Output of a robot joint. z = 0 is the seam with the next link; +z runs into the joint.

Gear side: a gear ring 85 mm across starts at z = 7 and must be centred within 0.01 mm. Behind it are eight M4 threads on a 77 mm circle, from 0°, and a 3 mm dowel hole at 202.5°. A 28 × 35 × 4 mm shaft seal lies round the axis, from z = 3 to 7. A cable tube's 20 mm end is held from z = −2 to 3. The joint's outer seal runs on a 102 mm diameter, from z = 1.1 to 6.1.

Link side: a socket 98 mm across and 13 mm deep, with radial holes for eight M4 screws at z = −5.5, every 45° from 22.5°, and 4 mm spring pins at z = −6: 10, 80, 125, 190, 260 and 325°.

Torque peaks at 150 Nm, tilting at 165 Nm. 900 a year.

Seal track, gear seat and spigot must run true to each other, so I turn the flange, then drill and anodise it.

A 9 mm disc, from z = −2 to 7, takes eight through screws into the gear. Their heads sit in an 85 mm pocket inside the spigot, 0.5 mm clear of its wall. Friction has to carry 150 / 0.0385 / 8 = 490 N at each screw; at a coefficient of 0.15 that asks 3.2 kN of preload. The reamed 3 mm hole takes the dowel, which only sets the angle.

On the gear side a rim stands 1.5 mm over the disc and centres the gear ring. Its outside is the 102 mm seal track.

The spigot is 12 mm long with a 6.5 mm wall, tapped M4 and drilled for the pins. Torque and tilt press a pin with up to √(510² + 1,120²) = 1,230 N on 4 × 6.5 mm, or 47 MPa. The short threads in this thin wall are why I choose 7075-T6.

The part in CadQuery (millimetres):

```python
"""Large output flange."""

import math
import cadquery as cq

CLEARANCE = {2: 2.4, 3: 3.4, 4: 4.5, 5: 5.5, 6: 6.6, 8: 9, 12: 13.5}
LEAD_IN = 0.5
SLIP = 0.02
BOND = 0.025  # glue line
SEAM_PIN_EDGE = 1.5
SEAM_PIN_HOLE = 0.05

# z runs from the output seam to the cap
band_w = 11
spigot_r, pocket_r, pocket_z, track_r = 49, 42.5, -2, 51
seam_screw, screws, dowel, seam_pin = 4, 8, 3, 4  # seam
pin_angles = (10, 80, 125, 190, 260, 325)
flange_t, spline_r = 7, 42.5  # gear
inner_r, inner_screw = 38.5, 4  # bolt circle
tube_bearing_d = 20
tube_seal = (28, 35, 4)

pin_z = -SEAM_PIN_EDGE * seam_pin
spigot_l = -2 * pin_z
spline_z = flange_t
tube_seal_z = spline_z - tube_seal[2]


def polar(r, angle):
    return r * math.cos(math.radians(angle)), r * math.sin(math.radians(angle))


def around(count, start=0):
    return [start + k * 360 / count for k in range(count)]


def chamfered(points):
    """An outline whose corners (r, z, c) are broken by c."""
    out = []
    for k, (r, z, *c) in enumerate(points):
        if not c:
            out.append((r, z))
            continue
        for other in (points[k - 1], points[(k + 1) % len(points)]):
            step = (cq.Vector(*other[:2]) - cq.Vector(r, z)).normalized() * c[0]
            out.append((r + step.x, z + step.y))
    return out


def flange_profile():
    pilot, bore, seal, top = spigot_r - SLIP, tube_bearing_d / 2 + BOND, tube_seal[1] / 2, spline_z + 1.5
    return [(bore, pocket_z, LEAD_IN), (pocket_r, pocket_z), (pocket_r, -spigot_l, LEAD_IN), (pilot, -spigot_l, LEAD_IN), (pilot, 0), (track_r, 0),
            (track_r, top, 1), (spline_r, top, LEAD_IN), (spline_r, spline_z), (seal, spline_z, LEAD_IN), (seal, tube_seal_z), (bore, tube_seal_z, 0.3)]


def radial(d, angle, z):
    """A cutter through the wall of the spigot."""
    return (
        cq.Workplane("YZ", origin=(pocket_r - 1, 0, z))
        .circle(d / 2)
        .extrude(spigot_r - pocket_r + 2)
        .rotate((0, 0, 0), (0, 0, 1), angle)
    )


seat = cq.Workplane("XY", origin=(0, 0, spline_z))

part = (
    cq.Workplane("XZ")
    .polyline(chamfered(flange_profile()))
    .close()
    .revolve(360, (0, 0), (0, 1))
    .copyWorkplane(seat)
    .polarArray(inner_r, 0, 360, screws)
    .hole(CLEARANCE[inner_screw])
    .copyWorkplane(seat)
    .pushPoints([polar(inner_r, 180 / screws + 180)])
    .hole(dowel)
)

for a in around(screws, 180 / screws):
    part = part.cut(radial(seam_screw, a, -band_w / 2))

# A coiled pin springs into holes that are 0.1 out of line. The pins stand unevenly, so that a seam goes together one way only.
for a in pin_angles:
    part = part.cut(radial(seam_pin + SEAM_PIN_HOLE, a, pin_z))

result = part
```
